A small latch must snap to one end of its travel or the other. This spring drives it. Datum: the latch's pivot; Z from the plate's inner face, angles from the horizontal.

1. It pushes two 3 mm eyes apart. One is fixed at 54 mm radius and 235 degrees. The other, on the latch, is at 65 mm radius and swings from 228 to 242 degrees.
2. At both ends of travel it pushes with 20 to 27 N.
3. Both eyes are reached from below and end at Z 10.5. The latch's underside is at Z 7.8 and a lid lies at Z 2; anything beside the eyes stays between these.
4. There is 22 mm of room beside the line through the eyes.
5. One spring must serve left and right latches.
6. It works daily for ten years, greased; 200,000 a year.

The eyes are 13.2 mm apart at the ends of travel and 11 mm at the middle, so the spring has only 2.2 mm of stroke in a flat space. A hairpin suits that: a coil of 1.5 turns with two legs, wound from 1.8 mm spring steel wire and stress relieved.

The coil's centre lies 12 mm beside the eyes. It reaches 19.3 mm out and stands 4.7 mm high, between lid and latch. The legs turn up at their ends into the eyes. Their tips lean apart, so the push keeps them hooked, and the spring's ends can change places for the other hand.

Wound 16 degrees on fitting, it pushes with 23 N, rising to about 37 N at dead centre. There the far side of the coil bends at 37 x 18.4 / 0.573 = 1,190 MPa. Curvature and twist raise that to an estimated 1,410 MPa, close to the wire's limit, so its life must be tested.

CAD program (FreeCAD, mm):

```python
"""Detent spring. A coil with two legs along Y, which winds tighter toward dead centre. The tips lean apart, and so hook into their eyes.

The origin is midway between the eyes, not at the latch's pivot; X runs through both eyes and Z counts from the plate's inner face.
The spring is drawn as fitted, at an end of the latch's travel. Free, its legs spread 16 degrees wider, and it must be made so.
"""

import FreeCAD as App
import Part
from FreeCAD import Vector
from math import cos, dist, radians, sin

PLATE_T = 22.5
WALL = 2
SHEET_T = 5
FLOOR_Z = PLATE_T - WALL
CORE_Z = FLOOR_Z - 2 * SHEET_T
THROW = 14
DEAD_ANGLE = 235
ANCHOR_R = 54
EYE_R = 65
EYE_D = 3
SPRING_WIRE, SPRING_TURNS, SPRING_PITCH, SPRING_LEG, SPRING_BEND, SPRING_HOOK = 1.8, 1.5, 1.9, 12, 3.6, 0.8
SPRING_Z = WALL + 0.1 + SPRING_WIRE / 2
SPRING_TOP = CORE_Z - 0.3


def polar(r, angle):
    a = radians(angle)
    return r * cos(a), r * sin(a)


def sweep_wire(path, start):
    profile = Part.Wire(Part.Circle(start, Vector(0, -1, 0), SPRING_WIRE / 2).toShape())
    return path.makePipeShell([profile], True, True)


ANCHOR, EYE = polar(ANCHOR_R, DEAD_ANGLE), polar(EYE_R, DEAD_ANGLE - THROW / 2)
SPRING_SPAN = dist(ANCHOR, EYE) + EYE_D - SPRING_WIRE

coil_r = SPRING_SPAN / 2 - SPRING_HOOK
coil_h = SPRING_TURNS * SPRING_PITCH
coil = Part.makeHelix(SPRING_PITCH, coil_h, coil_r)
coil.translate(Vector(0, SPRING_LEG, SPRING_Z))

result = sweep_wire(coil, Vector(coil_r, SPRING_LEG, SPRING_Z))

for side, z in ((1, SPRING_Z), (-1, SPRING_Z + coil_h)):
    x = side * coil_r
    tip = Vector(side * SPRING_HOOK, 0, SPRING_TOP - z)
    tip_dir = tip * (1 / tip.Length)
    corner = Vector(x, 0, z)
    start = Vector(x, SPRING_LEG, z)
    bend_start = Vector(x, SPRING_BEND, z)
    bend_mid = corner + (tip_dir + Vector(0, 1, 0)) * (SPRING_BEND * (1 - cos(radians(45))))
    bend_end = corner + tip_dir * SPRING_BEND
    path = Part.Wire([
        Part.LineSegment(start, bend_start).toShape(),
        Part.Arc(bend_start, bend_mid, bend_end).toShape(),
        Part.LineSegment(bend_end, corner + tip).toShape(),
    ])
    result = result.fuse(sweep_wire(path, start))

result = result.removeSplitter()
Part.show(result)
```
